The front of a robot's head. It carries a depth camera and a light, and a lidar behind it looks out through it.

Datum: the head's shelf top (height 0) and the flat front of the head behind; distances run forward.
- Camera: 90 x 25 x 25 mm, 72 g, standing at height 0 with its front 23 mm forward. Two M3 threads in its base, 45 mm apart, 10.5 mm forward.
- Black pane before the lenses: 101 x 21 x 2 mm, round ends, centred 11 mm up, glued.
- LED strip 60 x 5 x 1.5 mm with its light guide, centred 40 mm up.
- The lidar's dome hangs from 0 to -30 mm and needs a view at least 95 mm wide at its mid-height.
- Fixing: the shelf has screw holes at x = ±50, 8 mm behind the front; the jaw has a pilot hole at x = 0, height -106.
- The head is 150 mm wide.
- 60 a year, painted.

Camera, pane and light must line up with each other, so one piece holds all three and comes off with them. It is laser-sintered PA12, which takes the recesses, ledges and inner floor without tooling.

The camera stands on a 3 mm floor and is screwed from below. In front of it the skin is thickened to a flat inner face. The pane's recess has 0.15 mm of play all round, and an opening 2 mm smaller on every side leaves a ledge for the glue. The LED strip has its own pocket, with a 3 mm hole for its wires.

Below the floor, the opening for the lidar widens upward to about 111 mm, with rounded corners and edges bevelled outward.

Two ears, 8 mm wide and 10 mm high, reach back over the shelf 1 mm beside the camera and take screws from below. A third screw, sunk in the chin, holds the lower end.

The model, in CadQuery:

```python
"""Face plate. The shelf's top is at z = 546 and the flat front of the head behind at y = -36; forward is -y."""

import math
import cadquery as cq

WALL = 2.4
CLEAR, SINK = 3.4, 6.2  # M3: the clearance hole's and the counterbore's diameter
FAR = 700  # beyond any piece


def sin(degrees):
    return math.sin(math.radians(degrees))


def cos(degrees):
    return math.cos(math.radians(degrees))


def both(spots):
    """The spots and their mirror images across the first coordinate."""
    return [(side * u, *rest) for u, *rest in spots for side in (1, -1)]


def mirrored(half):
    """A whole outline from its right half, listed from the bottom up."""
    return [*half, *((-u, *rest) for u, *rest in reversed(half) if u)]


def front(y):
    """A workplane across y that looks forward, with x and z as its coordinates."""
    return cq.Workplane("XZ", origin=(0, y, 0))


def outline(work, corners):
    """A closed wire on a workplane through corners (u, v, radius)."""
    points, runs = [cq.Vector(u, v) for u, v, _ in corners], []
    for k, here in enumerate(points):
        radius = corners[k][2]
        back = (points[k - 1] - here).normalized()
        on = (points[(k + 1) % len(points)] - here).normalized()
        half = back.getAngle(on) / 2
        reach = radius / math.tan(half)
        middle = here + (back + on).normalized() * (radius / math.sin(half) - radius)
        runs.append([(p.x, p.y) for p in (here + back * reach, middle, here + on * reach)])
    work = work.moveTo(*runs[0][0])
    for k, (start, middle, end) in enumerate(runs):
        if k:
            work = work.lineTo(*start)
        work = work.threePointArc(middle, end)
    return work.close()


def oval(z, u0, u1, v0, v1, n, count=28):
    """A closed curve in that box; n is 2 for an ellipse, 6 for nearly a rectangle."""
    a, b = (u1 - u0) / 2, (v1 - v0) / 2
    turns = [360 * (k + 1.5) / count for k in range(count)]
    reach = [(abs(cos(t)) ** n + abs(sin(t)) ** n) ** (-1 / n) for t in turns]
    points = [cq.Vector(u0 + a + a * r * cos(t), v0 + b + b * r * sin(t), z) for t, r in zip(turns, reach)]
    return cq.Wire.assembleEdges([cq.Edge.makeSpline(points, periodic=True, parameters=list(range(count + 1)))])


def even(rows, count):
    """Rows at even steps, on curves that pass through the given ones and never overshoot them."""
    steps = [math.hypot(b[0] - a[0], max(abs(v - u) for u, v in zip(a[1:5], b[1:5]))) for a, b in zip(rows, rows[1:])]
    rates = [[(v - u) / h for u, v in zip(a, b)] for a, b, h in zip(rows, rows[1:], steps)]
    slopes = [rates[0], *([2 * p * q / (p + q) if p * q > 0 else 0 for p, q in zip(a, b)] for a, b in zip(rates, rates[1:])), rates[-1]]
    run, out = [sum(steps[:k]) for k in range(len(steps) + 1)], []
    for i in range(count):
        s = run[-1] * i / (count - 1)
        k = max(j for j in range(len(steps)) if run[j] <= s)
        t, h = (s - run[k]) / steps[k], steps[k]
        out.append([(1 + 2 * t) * (1 - t) ** 2 * a + t * (1 - t) ** 2 * h * p + t * t * (3 - 2 * t) * b + t * t * (t - 1) * h * q
                    for a, b, p, q in zip(rows[k], rows[k + 1], slopes[k], slopes[k + 1])])
    return out


# rows (level, u0, u1, v0, v1, n)
HEAD = [(432, -26, 26, -36, 26, 2.2), (438, -42, 42, -57, 44, 2.6), (452, -56, 56, -68, 58, 3.2), (478, -66, 66, -69, 68, 4), (510, -72, 72, -66, 73, 4.6), (545, -75, 75, -68, 75, 4.6),
        (570, -74, 74, -72, 69, 4.4), (588, -68, 68, -69, 58, 3.6), (601, -56, 56, -59, 43, 3), (609, -36, 36, -42, 25, 2.6), (612, -14, 14, -18, 8, 2.2)]


def head_body(wall=0):
    """A smooth body through the rows of the head. With a wall it is the room inside."""
    rows = HEAD[:-1] if wall else HEAD

    def lean(k, i):
        a, b = rows[max(k - 1, 0)], rows[min(k + 1, len(rows) - 1)]
        return min(math.hypot(1, (b[i] - a[i]) / (b[0] - a[0])), 3)

    inner = [[r[0], *(r[i] + wall * lean(k, i) * (1 if i % 2 else -1) for i in range(1, 5)), r[5]] for k, r in enumerate(rows)]
    inner[0][0] += wall
    inner[-1][0] -= wall / 2
    return cq.Workplane(obj=cq.Solid.makeLoft([oval(*r) for r in even(inner, 18)]))


POST_FLOOR = 2
JAW_FLOOR = 452
CEILING = (543, 546)
FACE_SEAM = -36
FACE_WINDOW = [(50, JAW_FLOOR - 2, 42), (57, CEILING[0] - 3, 18)]
MASK, MASK_Y, MASK_RISE = [(50, 439, 44), (80, 545, 90), (62, 596, 26)], -44, 1.5  # the raised frame of the face
CAMERA_Y = -59
CAMERA_HOLES = 22.5
CAMERA_Z = 557
FACE_SCREWS = both([(50, -28)])
CHIN_Z = 440


def head_frame():
    mask = outline(front(MASK_Y), mirrored(MASK)).extrude(FAR).intersect(head_body(-MASK_RISE))
    window = outline(front(FACE_SEAM + 4), mirrored(FACE_WINDOW)).extrude(FAR)

    rim = [(u - 1, v + (-1 if v > 500 else 1), r - 1) for u, v, r in FACE_WINDOW]
    bevel = [(u + 5, v + (4 if v > 500 else -5), r + 4) for u, v, r in FACE_WINDOW]
    flare = outline(outline(front(-56), mirrored(rim)).workplane(offset=17), mirrored(bevel)).loft(ruled=True)

    floor = outline(cq.Workplane(origin=(0, 0, JAW_FLOOR)), mirrored([(45, -48, 18), (45, 46, 18)]))
    room = outline(floor.workplane(offset=CEILING[0] - JAW_FLOOR), mirrored([(62, -52, 22), (62, 59, 22)])).loft(ruled=True)

    above = cq.Workplane(origin=(0, 0, CEILING[1])).rect(2 * FAR, 2 * FAR).extrude(FAR)
    return head_body().union(mask).cut(window).cut(flare).cut(room).cut(head_body(WALL).intersect(above))


CAMERA_WINDOW, BROW_STRIP, BROW_STRIP_Y = (40, 21), (43, 586, 6), -61


def brow_strip(grow=0):
    half, z, wide = BROW_STRIP
    r = wide / 2 + grow
    return mirrored([(half - 12, z - r, 20), (half, z - r - 5, 1), (half + 1 + grow, z - 4, 1), (half - 6, z + r, 14)])


def camera_window(y, grow=0):
    half, high = CAMERA_WINDOW
    wide = high + 2 * grow
    return front(y).center(0, CAMERA_Z).slot2D(2 * half + wide, wide).extrude(FAR)


def make_face_plate():
    face = head_frame().intersect(front(FACE_SEAM).rect(2 * FAR, 2 * FAR).extrude(FAR))

    brow = outline(front(CAMERA_Y), mirrored([(54, CEILING[1] - 1, 5), (54, 610, 5)])).extrude(21)
    face = face.union(brow.intersect(head_body(WALL / 2)))
    z = BROW_STRIP[1]
    face = face.union(outline(front(CAMERA_Y + 1), mirrored([(33, z - 5, 2), (33, z + 5, 2)])).extrude(2))

    shelf = cq.Workplane(origin=(0, 0, CEILING[1]))
    bosses = shelf.pushPoints([(x, (y + FACE_SEAM - 8) / 2) for x, y in FACE_SCREWS]).slot2D(24, 8, 90).extrude(10)
    face = face.union(bosses)

    face = face.cut(camera_window(CAMERA_Y - 1, 0.15)).cut(camera_window(CAMERA_Y + 1, -2))
    face = face.cut(outline(front(BROW_STRIP_Y), brow_strip(0.15)).extrude(FAR))
    face = face.cut(front(BROW_STRIP_Y + 1.6).center(0, z).rect(60.4, 5.4).extrude(FAR))
    face = face.cut(front(CAMERA_Y + 1).center(27, z).circle(1.5).extrude(FAR))

    camera_holes = both([(CAMERA_HOLES, CAMERA_Y + 12.5)])
    face = face.cut(cq.Workplane(origin=(0, 0, 535)).pushPoints(camera_holes).circle(CLEAR / 2).extrude(15))
    face = face.cut(shelf.pushPoints(FACE_SCREWS).circle(2.3 / 2).extrude(8))  # for 2.9 thread-forming screws

    face = face.cut(front(FACE_SEAM + 0.2).center(0, CHIN_Z).circle(CLEAR / 2).extrude(POST_FLOOR + 1))
    return face.cut(front(FACE_SEAM - POST_FLOOR).center(0, CHIN_Z).circle(SINK / 2).extrude(88))


result = make_face_plate()
```
